- Round cover for the tilt joint on each outer side of a camera platform. It also clamps the platform's plastic leg to a steel strip behind it.
- Datum: the leg's seat, a raised Ø30 face, outward positive.
- Leg: a Ø13.4 hole in the middle. Inside it, two screw heads of Ø3.8 sit 4.5 mm above and below centre and reach up to −1.1 mm.
- Steel strip: M2 threads at the centre and 12 mm above and below it, in collars that start at −2.0 mm and end at −4.0 mm. Screws are M2 × 6.
- Leg ribs: pilot holes for 2 mm tapping screws, 12 mm to front and rear.
- Handled and seen by the user, and may be knocked in a bag.
- 40,000 a year.

As the disc is both cover and clamp, its back matters more than its face. It is an ABS moulding, 34 mm across so that it hides the raised seat, and 3.2 mm thick with a rounded edge.

A ring of 13.2 mm on the back drops into the leg's hole and centres the disc. It is 0.9 mm deep, which keeps it just off the hidden screw heads. Between those heads a 4.8 mm boss reaches down 2 mm to the strip's centre collar, so the middle screw tightens against steel and does not dish the disc.

That screw's head is sunk by 2 mm. Its tip then reaches −4.8 mm and uses the full 2 mm of thread. The four outer heads sit 0.8 mm deep on a 12 mm radius.

A shallow groove round the back thins the disc to 2 mm between the ring and the outer screws, so that there is less to sink. The disc stays 4.1 mm thick at the ring and 3.2 mm outside the groove, and the face may still sink a little there. The mould must therefore give the face a fine matt grain, which hides slight sink marks.

The part in CadQuery (millimetres):

```python
"""Side disc."""

from math import radians, tan
import cadquery as cq

WALL, DRAFT, FINE_DRAFT = 2, 1, 0.5
RIB = 1.2
ROOT_R = 0.5
LEAD_IN = 0.3
CLEAR_D = 2.3
HEAD_SEAT_D = 4.3
THREAD_COLLAR_H = 0.8  # drawn round the M2 threads in sheet
PLATFORM_W = 79.4
PLATFORM_TOP = 24.5
LEG_T = 2.3
DISC_D = 34
DISC_T = 3.2
DISC_EDGE = 0.8
DISC_SCREW_R = 12
DISC_SEAT_H = 0.7
DISC_SINK_D, DISC_SINK, DISC_HEAD_SINK = 7.5, 2, 0.8
DISC_PILOT_D = 13.2
DISC_PILOT_L = 0.9
DISC_BOSS_D = 4.8
DISC_CORE_D = (14.5, 19.5)
YOKE_T = 1.2
YOKE_TOP = PLATFORM_TOP - WALL
YOKE_X = PLATFORM_W / 2 - LEG_T + YOKE_TOP * tan(radians(FINE_DRAFT)) - YOKE_T  # the steel strip's inner faces, from the platform's middle, at the height of the tilt axis
DISC_X = PLATFORM_W / 2 + DISC_SEAT_H


def slope(height, angle=DRAFT):
    return height * tan(radians(angle))


def taper(d, h, draft=FINE_DRAFT, z=0):
    """A drafted boss or cored hole, d across at its start on z, running up by h (down if h is negative)."""
    direction = cq.Vector(0, 0, 1 if h > 0 else -1)
    return cq.Workplane(
        obj=cq.Solid.makeCone(d / 2, d / 2 - slope(abs(h), draft), abs(h), cq.Vector(0, 0, z), direction)
    )


def ring(bore, outside, h, radius=ROOT_R):
    """A drafted ring wall or groove that stands on z = 0, or hangs from it if h is negative; its far corners are rounded."""
    lean = slope(abs(h))
    return (
        cq.Workplane("XZ")
        .polyline([(bore / 2, 0), (outside / 2, 0), (outside / 2 - lean, h), (bore / 2 + lean, h)])
        .close()
        .revolve(360, (0, 0, 0), (0, 1, 0))
        .faces(">Z" if h > 0 else "<Z")
        .edges()
        .fillet(radius)
    )


screw_hole = taper(CLEAR_D, DISC_T).union(taper(HEAD_SEAT_D, -DISC_HEAD_SINK, DRAFT, DISC_T))
screw_holes = (
    cq.Workplane("XY")
    .polarArray(DISC_SCREW_R, 0, 360, 4)
    .eachpoint(lambda loc: screw_hole.val().moved(loc))
)

disc = (
    taper(DISC_D, DISC_T, DRAFT)
    .edges(">Z")
    .fillet(DISC_EDGE)
    .cut(ring(*DISC_CORE_D, DISC_T - WALL))
    .union(ring(DISC_PILOT_D - 2 * RIB, DISC_PILOT_D, -DISC_PILOT_L, LEAD_IN))
    .union(taper(DISC_BOSS_D, YOKE_X + YOKE_T + THREAD_COLLAR_H - DISC_X, DRAFT))
    .cut(taper(DISC_SINK_D, -DISC_SINK, 3 * DRAFT, DISC_T))
    .cut(cq.Workplane("XY").circle(CLEAR_D / 2).extrude(DISC_T, both=True))
    .cut(screw_holes)
)

result = disc
```
